This sheet hides a gantry's beams and carries the controls; 120 a year. Distances are from the machine's middle, heights from the floor. The end cap it meets runs straight down, 250 mm ahead of the gantry's mid-plane, from 2000 to 1620 mm, then slopes back toward 180 mm at 1420 mm, where 2 mm underside sheets join; the cap itself ends at 1450 mm. Its outside, carried down to 1420 mm, stands 960 mm right and leans 7 degrees outward, with a 60 mm top corner; the left neighbour's edge passes 1050 mm left at 1620 mm, leaning 7 degrees inward above that height and running in to 970 mm left at 1420 mm below it. M5 screws come down through the top 300 and 900 mm to either side, 16 mm behind the face. Controls: a 2.4 kg screen 170 mm right at 1725 mm (body 298 x 148 mm, M4 screws 160 and 85 mm from centre); 50 mm regulator necks 405 and 155 mm left and 540 mm right at 1755 mm, M4 screws 32 mm either side; six 22 mm controls at 1575 mm, from 20 mm right, every 60 mm.

Face and sloping lower part are one sheet of 2 mm DC01, so no seam runs under the controls. All openings are laser-cut in the flat, which places screen, regulators and buttons to each other without marking out: 300 x 150 mm, three of 52 mm and six of 22.3 mm.

The sheet is about 2030 mm long at the crease. There it is bent on a press brake, with a round-nosed punch, to a 16 mm inside radius, and a 28 mm lip is then bent in along the top. The lip stiffens the edge and takes pressed-in M5 nuts, since 2 mm of sheet would hold only two and a half turns of thread.

The left edge follows its neighbour's lean with a 3 mm gap. The right edge stops 2.2 mm short of the cap's outside, so that the cap's sheet covers it down to 1450 mm (the last 30 mm stay in view), and the top corner has a 58 mm radius to lie inside the cap's 60. Powder coating comes after the underside sheets are welded on.

The part in CadQuery (millimetres):

```python
"""Beam front cover."""

from math import atan2, degrees, hypot, radians, tan
import cadquery as cq

CLEAR = {4: 4.5, 5: 5.5, 6: 6.6, 8: 9, 10: 11, 12: 13.5, 16: 17.5}
CLINCH = 6.4
BOTH = (-1, 1)  # front and rear, or left and right
SHEET = 2
SEAM = 3
LIP = 28
LEAN = 7
DECK_Z = 810
GANTRY_HALF, THROAT_HALF = 250, 180
TOP_Z, CREASE_Z, SOFFIT_Z = 2000, 1620, 1420
LEFT_CREASE = -1150
LEFT_INNER = -1045
HOOD_END = 960  # at the soffit
HOOD_R = 60
CREASE_R = 16  # inside radius of the beam's long crease
HOOD_SCREWS_X = (-900, -300, 300, 900)
WRAP_INSET = 16
SCREEN_AT = (170, 1725)
SCREEN_CUT = (300, 150)
SCREEN_SCREWS = (160, 85)
REGULATORS_X = (-405, -155, 540)
REGULATOR_Z = 1755
REGULATOR_CUT = 52
REGULATOR_SCREWS = 32
BUTTON_X, BUTTON_PITCH, BUTTON_Z, BUTTON_HOLE = 20, 60, 1575, 22.3
RELIEF = 3 * SHEET


def leaning(x, z, foot=DECK_Z):
    """Where an edge that stands at x at its foot has leant to at height z."""
    return x + (z - foot) * tan(radians(LEAN))


BEVEL_SLOPE = (GANTRY_HALF - THROAT_HALF) / (CREASE_Z - SOFFIT_Z)
BEVEL_LENGTH = hypot(GANTRY_HALF - THROAT_HALF, CREASE_Z - SOFFIT_Z)
SOFFIT_X = (leaning(LEFT_INNER + SEAM, SOFFIT_Z), HOOD_END - SHEET - 0.2)


def left(z):
    return leaning(LEFT_CREASE + SEAM, z)


def right(z):
    return leaning(SOFFIT_X[1], z, SOFFIT_Z)


def make_beam_cover():
    """Face, bevel and top lip."""
    y, top = -GANTRY_HALF, TOP_Z - SHEET

    # The long crease, with a small relief at each end
    crease_angle = atan2(GANTRY_HALF - THROAT_HALF, CREASE_Z - SOFFIT_Z)
    crease_outer = CREASE_R + SHEET
    setback = crease_outer * tan(crease_angle / 2)
    notch = setback + SHEET
    start, end = left(CREASE_Z) + 2, right(CREASE_Z) - 1

    # The top lip's bend
    lip_outer = 2 * SHEET
    lip_notch = lip_outer + SHEET
    lip_start, lip_end = left(top) + 20, right(top) - HOOD_R - 25

    face = (
        cq.Workplane("XZ", origin=(0, y, 0))
        .polyline([
            (left(CREASE_Z + notch), CREASE_Z + notch),
            (start, CREASE_Z + notch),
            (start, CREASE_Z + setback),
            (end, CREASE_Z + setback),
            (end, CREASE_Z + notch),
            (right(CREASE_Z + notch), CREASE_Z + notch),
            (right(top), top),
            (lip_end + RELIEF, top),
            (lip_end + RELIEF, top - lip_notch),
            (lip_end, top - lip_notch),
            (lip_end, top - lip_outer),
            (lip_start, top - lip_outer),
            (lip_start, top - lip_notch),
            (lip_start - RELIEF, top - lip_notch),
            (lip_start - RELIEF, top),
            (left(top), top),
        ])
        .close()
        .extrude(-SHEET)
        .edges(cq.selectors.NearestToPointSelector((right(top), y + SHEET / 2, top)))
        .fillet(HOOD_R - SHEET)
    )

    crease = (
        cq.Workplane("XY", origin=(start, y, CREASE_Z + setback))
        .rect(end - start, SHEET, centered=False)
        .revolve(degrees(crease_angle), (0, crease_outer), (1, crease_outer))
    )

    down = notch / BEVEL_LENGTH
    bevel_left = left(CREASE_Z) + (SOFFIT_X[0] - left(CREASE_Z)) * down
    bevel_right = right(CREASE_Z) + (SOFFIT_X[1] - right(CREASE_Z)) * down
    bevel = (
        cq.Workplane(cq.Plane((0, y, CREASE_Z), (1, 0, 0), (0, -1, -BEVEL_SLOPE)))
        .polyline([
            (bevel_left, -notch),
            (start, -notch),
            (start, -setback),
            (end, -setback),
            (end, -notch),
            (bevel_right, -notch),
            (SOFFIT_X[1], -BEVEL_LENGTH),
            (SOFFIT_X[0], -BEVEL_LENGTH),
        ])
        .close()
        .extrude(-SHEET)
    )

    lip_bend = (
        cq.Workplane("XY", origin=(lip_start, y, top - lip_outer))
        .rect(lip_end - lip_start, SHEET, centered=False)
        .revolve(90, (1, lip_outer), (0, lip_outer))
    )
    lip = (
        cq.Workplane("XY", origin=(lip_start, y + lip_outer, top - SHEET))
        .box(lip_end - lip_start, LIP - lip_outer, SHEET, centered=False)
    )

    window = (
        cq.Workplane("XZ", origin=(SCREEN_AT[0], y, SCREEN_AT[1]))
        .rect(*SCREEN_CUT)
        .extrude(-SHEET)
        .edges("|Y")
        .fillet(2)
    )

    screws = [(SCREEN_AT[0] + a * SCREEN_SCREWS[0], SCREEN_AT[1] + b * SCREEN_SCREWS[1]) for a in BOTH for b in BOTH]
    screws += [(x + s * REGULATOR_SCREWS, REGULATOR_Z) for x in REGULATORS_X for s in BOTH]
    button_y = -THROAT_HALF - (BUTTON_Z - SOFFIT_Z) * BEVEL_SLOPE
    button_plane = cq.Plane((BUTTON_X, button_y, BUTTON_Z), (1, 0, 0), (0, -1, -BEVEL_SLOPE))

    return (
        face.union(crease)
        .union(bevel)
        .union(lip_bend)
        .union(lip)
        .cut(window)
        .copyWorkplane(cq.Workplane("XY", origin=(0, 0, TOP_Z)))
        .pushPoints([(x, y + WRAP_INSET) for x in HOOD_SCREWS_X])
        .circle(CLINCH / 2)
        .cutBlind(-2 * SHEET)
        .copyWorkplane(cq.Workplane("XZ", origin=(0, y, 0)))
        .pushPoints([(x, REGULATOR_Z) for x in REGULATORS_X])
        .circle(REGULATOR_CUT / 2)
        .cutBlind(-SHEET)
        .copyWorkplane(cq.Workplane("XZ", origin=(0, y, 0)))
        .pushPoints(screws)
        .circle(CLEAR[4] / 2)
        .cutBlind(-SHEET)
        .copyWorkplane(cq.Workplane(button_plane))
        .pushPoints([(k * BUTTON_PITCH, 0) for k in range(6)])
        .circle(BUTTON_HOLE / 2)
        .cutBlind(-(SHEET + 1))
    )


result = make_beam_cover()
```
